Two of these hold the pin of each suspension beam on a carrier robot, one either side of the beam. With two beams that makes 1,200 a year.

Datum is the pin's axis and the face toward the beam. A flanged bush, 23 outside, is pressed in from that face and reaches 20 deep; its 30 mm flange lies on the face. The pin runs on to 26.3 from the face, and a frame wall stands 30 from it. Above, a welded steel seat has its underside 43 over the axis. It has two M8 threads 44 apart, lengthwise, and midway between them a 5 mm dowel that stands 10 down. All three lie 12.5 from the face. The seats are welded, so the two blocks of a pair won't line up by themselves; the fitter must be able to align them. The load is up to 4 kN, upward. The whole beam gets removed from below for service.

The load mostly pushes the block up against its seat, so the screws have little more to do than hold it there. I mill it from 6061: 64 wide, 62 high and 25 thick, which covers the 20 mm of bush and stays clear of the frame wall. Pressure in the bush is 4000 / (20 × 20) = 10 MPa.

Alignment decides the top face. A single dowel hole, 5.03 across and 13 deep, places the block but lets it swivel. The two screw holes are 9 mm for M8, so it can turn slightly until both bores of a pair are in line, and then it is clamped.

The screws run the full height from below, so a beam drops out with its blocks on. At 22 mm from the axis their holes leave 6 mm of metal to the bore. Below the bore there is 7.5 mm. A 1 mm chamfer at the bore's mouth leads the bush in.

Outline and bore are cut in one set-up, the holes from above in a second.

The model, in CadQuery:

```python
"""Pivot block. z is the pin's axis and y up; the bush's flange seats on z = 0. It swivels on its dowel until both bores are in line."""

import cadquery as cq

ROCKER_ROOF_R = 38
PIVOT_Z = 105
BUSH_D = 23
BUMPER_T = 5
PIVOT_SEAT_Z = PIVOT_Z + ROCKER_ROOF_R + BUMPER_T
PIVOT_BLOCK_T, PIVOT_BLOCK_W, PIVOT_BLOCK_UNDER, PIVOT_SCREW, PIVOT_DOWEL_DEEP = 25, 64, 19, 22, 13
DOWEL_D = 5
CLEAR = {3: 3.4, 4: 4.5, 5: 5.5, 6: 6.6, 8: 9, 10: 11}
SLIP = 0.03

top = PIVOT_SEAT_Z - PIVOT_Z
block = (
    cq.Workplane("XY")
    .center(0, (top - PIVOT_BLOCK_UNDER) / 2)
    .rect(PIVOT_BLOCK_W, top + PIVOT_BLOCK_UNDER)
    .extrude(-PIVOT_BLOCK_T)
    .edges("|Z")
    .fillet(2)
    .faces(">Z")
    .workplane(origin=(0, 0, 0))
    .cskHole(BUSH_D, BUSH_D + 2, 90)
    .copyWorkplane(cq.Workplane("ZX", origin=(0, top, -PIVOT_BLOCK_T / 2)))
    .pushPoints([(0, -PIVOT_SCREW), (0, PIVOT_SCREW)])
    .hole(CLEAR[8])
    .pushPoints([(0, 0)])
    .hole(DOWEL_D + SLIP, PIVOT_DOWEL_DEEP)
)

result = block
```
